Along the left rear edge of a firefighting robot's deck runs a low guard rail that also carries an antenna. Three M6 deck screws hold it, 19 mm in from the edge, at 232, 98 and 10 mm behind the rear axle line. The antenna's block bolts to its outer face with one M8 screw, 21 mm ahead of that line and 49.4 mm above the deck; with its whip it weighs about 0.5 kg, centred some 100 mm above the deck, and is jolted at up to 5 g. A lid's edge lies 39 mm in from the deck's edge, and the free length runs from 274 mm behind the axle line to 68 mm ahead. It stands in spray and weather. Yearly need: 20.

One bent angle does both jobs. It is 3 mm 5052-H32 sheet, which bends without cracking and stands the wet; laser and press brake need no tooling at 20 a year.

The foot is 32 mm wide, so it stays 7 mm clear of the lid, and has three 6.6 mm holes. The wall is 46 mm high over most of its 304 mm length. At the front it rises to 77.4 mm in an ear 56 mm wide, which leaves 28 mm of metal above the antenna bolt's centre.

A 5 g jolt on 0.5 kg is 25 N. At 100 mm it bends the ear's foot with 2.5 N m, or 2,500 / (56 × 3² / 6) = 30 MPa, far under the sheet's yield. Three 10 mm holes run along the wall. The upper corners are rounded. The open edges are drawn square, and are broken by 0.3 mm after cutting.

CAD program (CadQuery, mm):

```python
"""Rear rail left."""

import cadquery as cq

CLEAR = {3: 3.4, 4: 4.5, 5: 5.5, 6: 6.6, 8: 9.0, 10: 11.0, 12: 13.5}
WASHERS = {5: (5.3, 10, 1), 6: (6.4, 12, 1.6), 8: (8.4, 16, 1.6), 10: (10.5, 20, 2)}  # ISO 7089
DECK_GAP = WASHERS[6][2]
PLATE = 3
HULL_TOP = 400
DECK_X = 175
DECK_T = 5
DECK_Z = HULL_TOP + DECK_GAP + DECK_T
BOLT_X = 156
RAIL_H, RAIL_FOOT, RAIL_HOLE, RAIL_HOLE_H = 46, 32, 10, 28
REAR_RAIL, REAR_RAIL_HOLES = (-252, 52), (-206, -134, -62)
REAR_RAIL_BOLTS = (-232, -98, -10)
ANTENNA_Y = 21
ANTENNA_Z = 456

# X runs along the rail; its foot lies on the deck and its wall stands at Y = 0.
x0, x1 = REAR_RAIL
ear_x = x1 - 56
ear_top = ANTENNA_Z - DECK_Z + 28
bend = 2 * PLATE  # outer bend radius

# Sheet bent about X
sheet = (
    cq.Workplane("YZ", origin=(x0, 0, 0))
    .moveTo(-RAIL_FOOT, 0)
    .lineTo(-bend, 0)
    .tangentArcPoint((0, bend), relative=False)
    .lineTo(0, 100)
    .lineTo(-PLATE, 100)
    .lineTo(-PLATE, bend)
    .tangentArcPoint((-bend, PLATE), relative=False)
    .lineTo(-RAIL_FOOT, PLATE)
    .close()
    .extrude(x1 - x0)
)

# Side view of the rail, with the antenna ear
outline = (
    cq.Workplane("XZ")
    .polyline([(x0, 0), (x1, 0), (x1, ear_top), (ear_x, ear_top), (ear_x, RAIL_H), (x0, RAIL_H)])
    .close()
    .extrude(RAIL_FOOT)
    .faces(">Z").edges("|Y").fillet(24)
    .edges(cq.selectors.NearestToPointSelector((ear_x, -RAIL_FOOT / 2, RAIL_H))).fillet(3)
    .edges(cq.selectors.NearestToPointSelector((x0, -RAIL_FOOT / 2, RAIL_H))).fillet(10)
)

wall_holes = (
    cq.Workplane("XZ")
    .pushPoints([(x, RAIL_HOLE_H) for x in REAR_RAIL_HOLES])
    .circle(RAIL_HOLE / 2)
    .extrude(PLATE)
)
bolt_holes = (
    cq.Workplane("XY")
    .pushPoints([(x, BOLT_X - DECK_X) for x in REAR_RAIL_BOLTS])
    .circle(CLEAR[6] / 2)
    .extrude(PLATE)
)
antenna_hole = (
    cq.Workplane("XZ")
    .center(ANTENNA_Y, ANTENNA_Z - DECK_Z)
    .circle(CLEAR[8] / 2)
    .extrude(PLATE)
)

result = sheet.intersect(outline).cut(wall_holes).cut(bolt_holes).cut(antenna_hole)
```
